This plate is the rear end of a soft climbing robot's module and carries three tube swivels and a suction foot. Measure from the body axis, y up. Swivel axes lie 32 mm out at 90, 210 and 330°. Each 40 mm housing stands on two legs on the front face, held by M3 screws from behind, 16 mm either side tangentially; its board's screw heads reach 0.8 mm below that face, 12 mm either side radially. Six M3 coupling screws, with 9 mm posts behind, sit 39 mm out, 20° either side of 30, 150 and 270°. Two foot stems enter from below at x = ±44, shoulders at y = −31, with 10 mm spigots 14 mm long and flats 6 mm apart; together they bring 1.5 N·m. A 2.9 mm tapping screw from behind holds each stem, 11 mm above its shoulder; another, at x = 0 and y = −39, holds a hose tee on the rear or the front face. Hoses and leads pass through the middle and need tying. A 1.5 mm safety cord is tied on 52 mm up. A bending stop 62 mm up must reach 37 mm forward of the front face. Four a year.

Four a year with this many seats means a filament print, in ABS. The stems set the thickness: a 6.4 mm slot in a 10 mm plate leaves 1.8 mm on each side, and 0.8 mm where a board screw's recess just overlaps it. Two bridging steps round the stem screw's hole take 0.25 and 0.5 mm more from the front wall: 1.3 mm is left at the hole, and 0.55 mm at the thinnest spot, about 1 mm² where the shallower step meets that recess. The rest is a shell, with a 1 mm deck at the rear and 1.3 mm ribs, open to the front. It prints on its rear face with pockets and stop upward, so only the counterbores and the posts' recesses need support. The rim from each foot block to the upper lobe is 2.6 mm wide, since the foot's moment runs through it.

Recesses 1 mm deep locate the housing legs and the posts with 0.2 mm play a side, and clear the board's screw heads. The lobes have a 22 mm radius, 2 mm beyond the housings. The stop is a hollow horn that tapers from 20 x 15 to 16 x 13 mm under a pitched inner roof. In the 22 mm middle opening stands a 26 mm lug with two notches for cable ties.

The part in FreeCAD (millimetres):

```python
"""Swivel plate. A module's rear plate, which carries the three swivels."""

import math
import FreeCAD as App
import Part
from FreeCAD import Vector

PITCH_R = 32  # tube axes about the body axis
STATIONS = (90, 210, 330)  # upper, right and left tube
PRINT_PLAY = 0.2  # a side, where a piece sits in a printed recess
LEAD_IN = 0.4
PLATE_T = 10
PLATE_EDGE, PLATE_LAYER = 0.6, 0.25
DECK_T, RIM_W, RIB_W, LAND_W = 1, 1.3, 1.3, 2  # the plate is a shell, open toward the tubes
FLANK_W = 2 * RIM_W  # the rim from each foot block up to the upper tube
LOBE_R = 22
SIDE_CENTRE = 40  # centre of a bulged side, beyond the body axis
LINE_HOLE_D = 22
HORN_Y, HORN_W, HORN_T, HORN_HEEL = 62, 20, 15, 7
LONG_HORN = 37
HORN_TIP_W, HORN_TIP_T = 16, 13
HORN_ROOF, HORN_FLOOR = 4, 1.25
NECK_Y, NECK_W = 44, 34
EYE_Y, EYE_D = 52, 3  # for the safety cord
LUG_W, LUG_T, LUG_H, TIE_HEIGHTS = 4, 2.2, 26, (5, 21)  # strain relief in the opening for the lines
TIE_W = 2.5
TIE_T = 1
POST_R = 39
POST_SPREAD = 20
POST_D = 9
RECESS = 1  # depth that locates posts and housing legs
BOSS_D = 10
M3_CLEAR, M3_HEAD_CLEAR = 3.4, 6.2
HOUSING_SCREW_SINK = 3.2
COUPLING_SCREW_SINK = 4
TAPPING_PILOT = 2.3
TAPPING_CLEAR = 3.2
HOUSING_D = 40
LEG_ANGLE, LEG_T, LEG_SCREW_R, LEG_BOSS_D = 50, 2, 16, 8
BOARD_HOLES = ((12, 0), (-12, 0))
BOARD_BOSS_D = 5.4
CUP_X = 44
STEM_D, STEM_L = 15, 13
FOOT_Y = -31  # where a stem's shoulder meets its plate
SPIGOT_D, SPIGOT_W, SPIGOT_L, SPIGOT_SCREW_Z = 10, 6, 14, 11
TEE_Y = -33
TEE_EYE = 6
TIED_R = 3.7
UP = Vector(0, 0, 1)


def polar(r, angle):
    return Vector(r * math.cos(math.radians(angle)), r * math.sin(math.radians(angle)), 0)


SWIVELS = [App.Placement(polar(PITCH_R, a), App.Rotation(UP, a)) for a in STATIONS]  # x points away from the body axis
POSTS = [polar(POST_R, a + 60 + s * POST_SPREAD) for a in STATIONS for s in (-1, 1)]
LUG = 120  # between the upper and the left swivel
LEG_SCREWS = [Vector(0, s * LEG_SCREW_R, 0) for s in (-1, 1)]


def prism(points):
    """A polygon, extruded to the thickness of the plate."""
    corners = [Vector(x, y, 0) for x, y in points]
    return Part.Face(Part.makePolygon(corners + corners[:1])).extrude(UP * PLATE_T)


def slot(length, width, centre):
    """The wire of a slot, long in x."""
    x, r = (length - width) / 2, width / 2
    a, b = centre + Vector(-x, -r, 0), centre + Vector(x, -r, 0)
    c, d = centre + Vector(x, r, 0), centre + Vector(-x, r, 0)
    return Part.Wire([
        Part.LineSegment(a, b).toShape(),
        Part.Arc(b, centre + Vector(x + r, 0, 0), c).toShape(),
        Part.LineSegment(c, d).toShape(),
        Part.Arc(d, centre - Vector(x + r, 0, 0), a).toShape(),
    ])


def flatted(d, width, play=0):
    """A round section with two flats, `width` apart along y."""
    r, y = d / 2 + play, width / 2 + play
    x = math.sqrt(r**2 - y**2)
    a, b, c, e = Vector(-x, -y, 0), Vector(x, -y, 0), Vector(x, y, 0), Vector(-x, y, 0)
    return Part.Face(Part.Wire([
        Part.LineSegment(a, b).toShape(),
        Part.Arc(b, Vector(r, 0, 0), c).toShape(),
        Part.LineSegment(c, e).toShape(),
        Part.Arc(e, Vector(-r, 0, 0), a).toShape(),
    ]))


def leg_outline(play=0):
    """The two legs of a swivel housing, each a strip of its wall with a screw boss; the windows lie between them."""
    outer = Part.makeCylinder(HOUSING_D / 2 + play, PLATE_T)
    wall = outer.cut(Part.makeCylinder(HOUSING_D / 2 - LEG_T - play, PLATE_T))
    apex = -play / math.sin(math.radians(LEG_ANGLE / 2))
    low, high = polar(HOUSING_D, -LEG_ANGLE / 2), polar(HOUSING_D, LEG_ANGLE / 2)
    wedge = prism([(apex, 0), (apex + low.x, low.y), (apex + high.x, high.y)])
    boss_w = LEG_BOSS_D + 2 * play
    boss = Part.Face(slot(HOUSING_D - 2 * LEG_SCREW_R + boss_w, boss_w, Vector(HOUSING_D / 2, 0, 0))).extrude(UP * PLATE_T)
    legs = []
    for angle in (90, 270):
        strip = wall.common(wedge.rotated(Vector(), UP, angle))
        screw_boss = outer.common(boss.rotated(Vector(), UP, angle))
        legs += strip.fuse(screw_boss).removeSplitter().Solids
    return Part.makeCompound(legs)


def lobed_outline(inset=0):
    """Three lobes round the tubes, joined by bulged sides."""
    side_r = LOBE_R - inset + (polar(PITCH_R, 120) - Vector(SIDE_CENTRE, 0, 0)).Length

    def tangent_point(side, lobe):
        centre = polar(SIDE_CENTRE, side)
        return centre + (polar(PITCH_R, lobe) - centre).normalize() * side_r

    edges = []
    for a in STATIONS:
        edges.append(Part.Arc(tangent_point(a + 120, a), polar(PITCH_R + LOBE_R - inset, a), tangent_point(a - 120, a)).toShape())
        edges.append(Part.Arc(tangent_point(a - 120, a), polar(side_r - SIDE_CENTRE, a + 60), tangent_point(a - 120, a + 120)).toShape())
    return Part.Face(Part.Wire(edges)).extrude(UP * PLATE_T)


def pockets(lands):
    """What is hollowed out of a plate: all but its rim, neck, foot blocks, bosses, ribs and these lands."""
    reach = PITCH_R + LOBE_R
    hollow = lobed_outline(RIM_W).cut(Part.makeBox(2 * reach, PITCH_R - FOOT_Y, PLATE_T, Vector(-reach, FOOT_Y, 0)))
    hollow = hollow.fuse(lobed_outline(FLANK_W)).removeSplitter()
    kept = [
        Part.makeCylinder(LINE_HOLE_D / 2 + RIM_W, PLATE_T),
        Part.makeBox(2 * NECK_W, HORN_T, PLATE_T, Vector(-NECK_W, EYE_Y - EYE_D, 0)),
    ]
    block_w, block_l = STEM_D + 4 * LAND_W, 2 * (SPIGOT_L + LAND_W)
    for s in (-1, 1):
        block = Part.makeBox(block_w, block_l, PLATE_T, Vector(s * (CUP_X + LAND_W) - block_w / 2, FOOT_Y - block_l / 2, 0))
        kept.append(block.makeFillet(SPIGOT_W, [e for e in block.Edges if e.BoundBox.ZLength > 1]))
    kept += [Part.makeCylinder(POST_D / 2 + RIB_W, PLATE_T, post) for post in POSTS]
    kept.append(Part.makeCylinder(BOSS_D / 2, PLATE_T, Vector(0, TEE_Y - TEE_EYE, 0)))
    rib = Part.makeBox(2 * PITCH_R - RIM_W, RIB_W, PLATE_T, Vector(RIM_W / 2, -RIB_W / 2, 0))
    kept += [rib.rotated(Vector(), UP, a + 60) for a in STATIONS]
    hollow = hollow.cut(kept + lands)
    return [s.translated(UP * DECK_T) for s in hollow.Solids if s.Volume > BOSS_D**2 / 2 * PLATE_T]


def plate_blank(horn_length):
    """The plate before its seats for swivels and posts: three lobes, the horn that limits bending, two foot seats and the opening for the lines."""
    neck_top, horn_top, ear_x = HORN_Y - HORN_T / 4, HORN_Y + HORN_T / 2, CUP_X + STEM_D / 2
    neck = prism([(-NECK_W / 2, NECK_Y), (NECK_W / 2, NECK_Y), (HORN_W / 2, neck_top), (HORN_W / 2, horn_top), (-HORN_W / 2, horn_top), (-HORN_W / 2, neck_top)])
    neck = neck.makeFillet(HORN_T / 2, [e for e in neck.Edges if e.BoundBox.ZLength > 1 and e.CenterOfMass.y > neck_top - 0.01])
    feet = prism([(-ear_x, FOOT_Y), (ear_x, FOOT_Y), (ear_x, -PITCH_R / 2), (CUP_X, 0), (-CUP_X, 0), (-ear_x, -PITCH_R / 2)])
    feet = feet.makeFillet(LOBE_R, [e for e in feet.Edges if e.BoundBox.ZLength > 1 and abs(e.CenterOfMass.y + PITCH_R / 2) < 0.01])
    plate = lobed_outline().multiFuse([neck, feet]).removeSplitter()
    openings = [Part.makeBox(STEM_D + 1, STEM_L, PLATE_T, Vector(s * CUP_X - (STEM_D + 1) / 2, FOOT_Y - STEM_L, 0)) for s in (-1, 1)]
    openings.append(Part.makeCylinder(LINE_HOLE_D / 2, PLATE_T))
    plate = plate.cut(openings).removeSplitter()
    plate = plate.makeChamfer(PLATE_EDGE, [e for e in plate.Edges if e.BoundBox.ZLength < 0.01])

    # The horn tapers to a domed tip.
    shoulder = horn_length - HORN_TIP_T / 2
    root = slot(HORN_W, HORN_T, Vector(0, HORN_Y, PLATE_T))
    tip = slot(HORN_TIP_W, HORN_TIP_T, Vector(0, HORN_Y, PLATE_T + shoulder))
    base = Part.Face(slot(HORN_W, HORN_T, Vector(0, HORN_Y, PLATE_T - PLATE_EDGE))).extrude(UP * PLATE_EDGE)
    taper = Part.makeLoft([root, tip], True, True)
    dome = Part.Face(tip).extrude(UP * (HORN_TIP_T / 2))
    dome = dome.makeFillet(HORN_TIP_T / 2 - 1, [e for e in dome.Edges if e.BoundBox.ZMin > PLATE_T + horn_length - 0.01])
    plate = plate.multiFuse([base, taper, dome]).removeSplitter()

    # It is hollow under a pitched roof, with a full wall at its heel
    ridge = horn_length - RIM_W
    sections = []
    for z, width, thickness in ((HORN_FLOOR - PLATE_T, HORN_W, HORN_T), (0, HORN_W, HORN_T), (ridge - HORN_ROOF, HORN_TIP_W, HORN_TIP_T),
                                (ridge, HORN_TIP_W - 2 * HORN_ROOF, HORN_TIP_T - 2 * HORN_ROOF)):
        sections.append(slot(width - 2 * RIM_W, thickness - 2 * RIM_W, Vector(0, HORN_Y, PLATE_T + z)))
    heel_y = HORN_Y + (HORN_T - HORN_HEEL) / 2 - RIM_W * math.sqrt(5) / 2  # the wall leans 1 in 2
    heel = Part.Face(Part.makePolygon([
        Vector(-HORN_W / 2, heel_y, 0),
        Vector(-HORN_W / 2, heel_y + PLATE_T / 2, 0),
        Vector(-HORN_W / 2, heel_y + PLATE_T / 2, PLATE_T),
        Vector(-HORN_W / 2, heel_y, 0),
    ])).extrude(Vector(HORN_W, 0, 0))
    plate = plate.cut(Part.makeLoft(sections, True, True).cut(heel))

    # Its heel is rounded off toward the outer face.
    start = Vector(-HORN_W, horn_top - HORN_HEEL / 2, 0)
    corner = Vector(-HORN_W, horn_top + 0.2, 0)
    end = Vector(-HORN_W, horn_top + 0.2, HORN_HEEL)
    chord = end - start
    sagitta = 2 * HORN_HEEL - math.sqrt((2 * HORN_HEEL)**2 - (chord.Length / 2)**2)
    middle = (start + end) * 0.5 + Vector(0, chord.z, -chord.y).normalize() * sagitta
    rounding = Part.Face(Part.Wire([
        Part.LineSegment(start, corner).toShape(),
        Part.LineSegment(corner, end).toShape(),
        Part.Arc(end, middle, start).toShape(),
    ])).extrude(Vector(2 * HORN_W, 0, 0))
    plate = plate.cut(rounding)

    seat = flatted(SPIGOT_D, SPIGOT_W, PRINT_PLAY).extrude(UP * (SPIGOT_L + 0.5))
    soles = [App.Placement(Vector(s * CUP_X, FOOT_Y, PLATE_T / 2), App.Rotation(Vector(1, 0, 0), -90)) for s in (-1, 1)]
    plate = plate.cut([seat.transformed(sole.toMatrix()) for sole in soles])
    mouths = [
        e for e in plate.Edges
        if abs(e.BoundBox.YMin - FOOT_Y) < 0.01 and abs(e.BoundBox.YMax - FOOT_Y) < 0.01
        and abs(e.CenterOfMass.z - PLATE_T / 2) < SPIGOT_W / 2 + PRINT_PLAY + 0.01
        and abs(abs(e.CenterOfMass.x) - CUP_X) < SPIGOT_D / 2 + PRINT_PLAY + 0.01
    ]
    plate = plate.makeChamfer(LEAD_IN, mouths)

    holes = []
    for s in (-1, 1):
        screw = Vector(s * CUP_X, FOOT_Y + SPIGOT_SCREW_Z, 0)
        holes.append(Part.makeCylinder(TAPPING_CLEAR / 2, PLATE_T, screw))
        # Two crossed steps let the printer bridge the seat's roof round the screw hole
        roof = screw + UP * (PLATE_T / 2 + SPIGOT_W / 2 + PRINT_PLAY)
        for length, width, height in ((math.sqrt(SPIGOT_D**2 - SPIGOT_W**2), TAPPING_CLEAR + 1, 2 * PLATE_LAYER),
                                      (TAPPING_CLEAR + PRINT_PLAY, TAPPING_CLEAR + PRINT_PLAY, 4 * PLATE_LAYER)):
            holes.append(Part.makeBox(length, width, height, roof - Vector(length / 2, width / 2, height / 2)))
    holes.append(Part.makeCylinder(TAPPING_PILOT / 2, PLATE_T, Vector(0, TEE_Y - TEE_EYE, 0)))
    return plate.cut(holes)


plate = plate_blank(LONG_HORN)

recesses = []
legs = leg_outline(PRINT_PLAY).translated(UP * (PLATE_T - RECESS))
for swivel in SWIVELS:
    recesses.append(legs.transformed(swivel.toMatrix()))
    for x, y in BOARD_HOLES:
        # room for the board screws' heads
        recesses.append(Part.makeCylinder(BOARD_BOSS_D / 2, RECESS, swivel.multVec(Vector(x, y, PLATE_T - RECESS))))
plate = plate.cut(recesses)

lands = []
leg_lands = leg_outline(PRINT_PLAY + RIB_W)
for swivel in SWIVELS:
    lands.append(leg_lands.transformed(swivel.toMatrix()))
    for s in (-1, 1):
        # joins each leg's land to the rim
        lands.append(Part.makeCylinder(2 * LAND_W, PLATE_T, swivel.multVec(polar(LOBE_R, s * (90 - LEG_ANGLE / 2)))))
for swivel in SWIVELS[1:]:
    # a full wall round the room in each foot block
    lands.append(Part.makeCylinder(BOARD_BOSS_D / 2 + RIB_W, PLATE_T, swivel.multVec(Vector(*BOARD_HOLES[0], 0))))
plate = plate.cut(pockets(lands))

holes = []
for swivel in SWIVELS:
    for leg_screw in LEG_SCREWS:
        screw = swivel.multVec(leg_screw)
        holes.append(Part.makeCylinder(M3_CLEAR / 2, PLATE_T, screw))
        holes.append(Part.makeCylinder(M3_HEAD_CLEAR / 2, HOUSING_SCREW_SINK, screw))
for post in POSTS:
    holes.append(Part.makeCylinder(M3_CLEAR / 2, PLATE_T, post))
    holes.append(Part.makeCylinder(M3_HEAD_CLEAR / 2, COUPLING_SCREW_SINK, post + UP * (PLATE_T - COUPLING_SCREW_SINK)))
    holes.append(Part.makeCylinder(POST_D / 2 + PRINT_PLAY, RECESS, post))
holes.append(Part.makeCylinder(EYE_D / 2, PLATE_T, Vector(0, EYE_Y, 0)))
plate = plate.cut(holes)

lug_end = LINE_HOLE_D / 2 + RIM_W / 2
lug = Part.makeBox(LUG_W, lug_end - TIED_R, LUG_H, Vector(-LUG_W / 2, -lug_end, 0))
lug = lug.cut([
    Part.makeBox(LUG_W, 2 * TIE_T, TIE_W + 1, Vector(-LUG_W / 2, -TIED_R - LUG_T - 2 * TIE_T, z - (TIE_W + 1) / 2))
    for z in TIE_HEIGHTS
])
plate = plate.fuse(lug.rotated(Vector(), UP, LUG)).removeSplitter()

result = plate
Part.show(result)
```
